Design the blade of a key-ring folding knife that must not lock. It turns 169 degrees, point passing below the handle, on a 2.4 mm pin in a 1.84 mm slot.

Positions are from the pin, blade open toward -x, y to the back. A backspring presses down on the tang. Relaxed, its pad is flat at y = 2.3 from x = -2.4 to 2.2, then a ramp climbs to (6.1, 3.5) to stop the shut blade. Lift the pad 0.3 to 0.4 mm at rest and no more than 1 mm in passing. Its end face, at x = -2.38 and up to y = 4.9, is the open stop.

Shut, the point must lie short of x = 35.5 and above y = -7, and the edge must pass below the spring's swell at (25.5, 0.1). The handle's underside is at y = -2.9 near x = 9.

We want 25 mm of edge, opening without fingernails, and survival of 100 N at 22.5 mm from the pin. Sweat and rain occur. 20,000 a year.

420 stainless hardens for an edge and stands sweat. The blade is blanked, its tang milled true to the reamed 2.5 mm hole, then hardened, ground and sharpened last. At 1.8 mm it has 0.04 mm of side play.

The tang's end is a 3.3 mm radius, which lifts the pad 0.95 mm in passing. Two rounded corners, 1.75 mm to either side of the pin when they work, lift it 0.33 mm at rest and pull the blade home. The faces beside them are relieved, so only the corners bear.

A step at x = -2.4 meets the spring's end about 4 mm up: 100 × 22.5 / 4 = 560 N on 3 mm². A rounded kick below the tang lands on the ramp and keeps the edge off the spring.

A 5.2 mm hole in a humped spine can be pinched, and stays outside the shut handle. It is drilled, as its web is only 1.3 mm. A 3.3 degree flat grind leaves 0.5 mm behind the 20 degree bevel, along 28 mm of edge.

CAD program (FreeCAD, mm):

```python
"""Blade. Flat grind, plunge and edge bevel are taken off both sides."""

import FreeCAD as App
import Part
from FreeCAD import Vector
from math import atan2, cos, radians, sin, sqrt, tan

PIVOT_D, PIVOT_PLAY = 2.4, 0.1  # the blade runs on it with this play
BLADE_T = 1.8
EDGE_Y = -3.6
POINT, BELLY, HEEL = (-34.8, -0.8), (-22.5, EDGE_Y), (-6.9, EDGE_Y)
HUMP, HUMP_R, RAMP = (-9.4, 8.5), 4.5, (-7, 6.9)
KICK, KICK_ROOT, KICK_R = (-5.3, -5.1), (-4.4, -4.1), 0.7  # the closed stop
THUMB_AT, THUMB_D = (-10.3, 4), 5.2
EDGE_W, EDGE_ANGLE = 0.7, 20
GRIND_ANGLE, PLUNGE_ANGLE = 3.3, 40  # a flat grind over the full height
SWING = 169
STEP_X, STEP_TOP, STEP_R, STEP_TOP_R = -2.4, 5.1, 0.8, 0.3  # the open stop
TANG_R, TANG_FLAT, CAM_R = 3.3, 2.7, 0.5  # the cam corners bear 1.8 off the pivot
TANG_RELIEF, TANG_HOLLOW = 0.4, (-1, -2.7)  # the spring bears on the cam corners only
GRIND_Z = EDGE_W * (tan(radians(EDGE_ANGLE)) - tan(radians(GRIND_ANGLE)))
TANG_HOLE_D = PIVOT_D + PIVOT_PLAY


def line(start, end):
    return Part.LineSegment(Vector(*start), Vector(*end)).toShape()


def arc(start, middle, end):
    return Part.Arc(Vector(*start), Vector(*middle), Vector(*end)).toShape()


def tangent_arc(before, start, end):
    """Arc from start to end that carries on the line from before to start."""
    chord = Vector(*end) - Vector(*start)
    along = Vector(chord).normalize()
    toward = (Vector(*start) - Vector(*before)).normalize() + along
    middle = Vector(*start) + toward * (chord.Length / 2 / toward.dot(along))
    return Part.Arc(Vector(*start), middle, Vector(*end)).toShape()


def corner(body, point):
    return min(body.Edges, key=lambda e: e.CenterOfMass.distanceToPoint(Vector(*point, 0)))


def cutting_edge():
    return [line(HEEL, BELLY), tangent_arc(HEEL, BELLY, POINT)]


def blade_blank():
    """Under the spring, one cam corner lies behind the pivot when open, the other ahead of it when shut."""
    cam_x = sqrt(TANG_R**2 - TANG_FLAT**2)
    open_cam = (cam_x, TANG_FLAT)
    shut_angle = atan2(TANG_FLAT, -cam_x) - radians(SWING)
    shut_cam = (TANG_R * cos(shut_angle), TANG_R * sin(shut_angle))
    step_top, step_root = (STEP_X, STEP_TOP), (STEP_X, TANG_FLAT - TANG_RELIEF)
    outline = Part.Wire(cutting_edge() + [
        line(POINT, HUMP),
        line(HUMP, RAMP),
        tangent_arc(HUMP, RAMP, step_top),
        line(step_top, step_root),
        line(step_root, open_cam),
        arc(open_cam, (TANG_R, 0), shut_cam),
        arc(shut_cam, TANG_HOLLOW, KICK_ROOT),
        line(KICK_ROOT, KICK),
        line(KICK, HEEL),
    ])
    blank = Part.Face(outline).extrude(Vector(0, 0, BLADE_T))
    blank.translate(Vector(0, 0, -BLADE_T / 2))
    for (x, y), d in (((0, 0), TANG_HOLE_D), (THUMB_AT, THUMB_D)):
        blank = blank.cut(Part.makeCylinder(d / 2, 2 * BLADE_T, Vector(x, y, -BLADE_T)))
    for point, r in ((HUMP, HUMP_R), (step_top, STEP_TOP_R), (step_root, STEP_R), (open_cam, CAM_R), (shut_cam, CAM_R),
                     (KICK, KICK_R), (KICK_ROOT, STEP_R)):
        blank = blank.makeFillet(r, [corner(blank, point)])
    return blank


def bevel_section(width, angle, z, run_out=2):
    """What a bevel takes off one side, drawn at the heel; it passes over the edge at height z."""
    slope = tan(radians(angle))
    points = [(-run_out, -run_out * slope), (width, width * slope), (width, BLADE_T), (-run_out, BLADE_T)]
    return Part.makePolygon([Vector(HEEL[0], EDGE_Y + y, z + h) for y, h in points + points[:1]])


edge, flat = Part.Wire(cutting_edge()), bevel_section(HUMP[1] - EDGE_Y, GRIND_ANGLE, GRIND_Z)
plunge_dir = Vector(cos(radians(PLUNGE_ANGLE)), 0, sin(radians(PLUNGE_ANGLE)))
plunge = Part.Face(flat).extrude(plunge_dir * BLADE_T)
ground = edge.makePipeShell([flat], True, False).multiFuse([
    plunge,
    edge.makePipeShell([bevel_section(2 * EDGE_W, EDGE_ANGLE, 0)], True, False),
])
blade = blade_blank().cut(ground).cut(ground.mirror(Vector(0, 0, 0), Vector(0, 0, 1))).removeSplitter()

result = blade
Part.show(result)
```
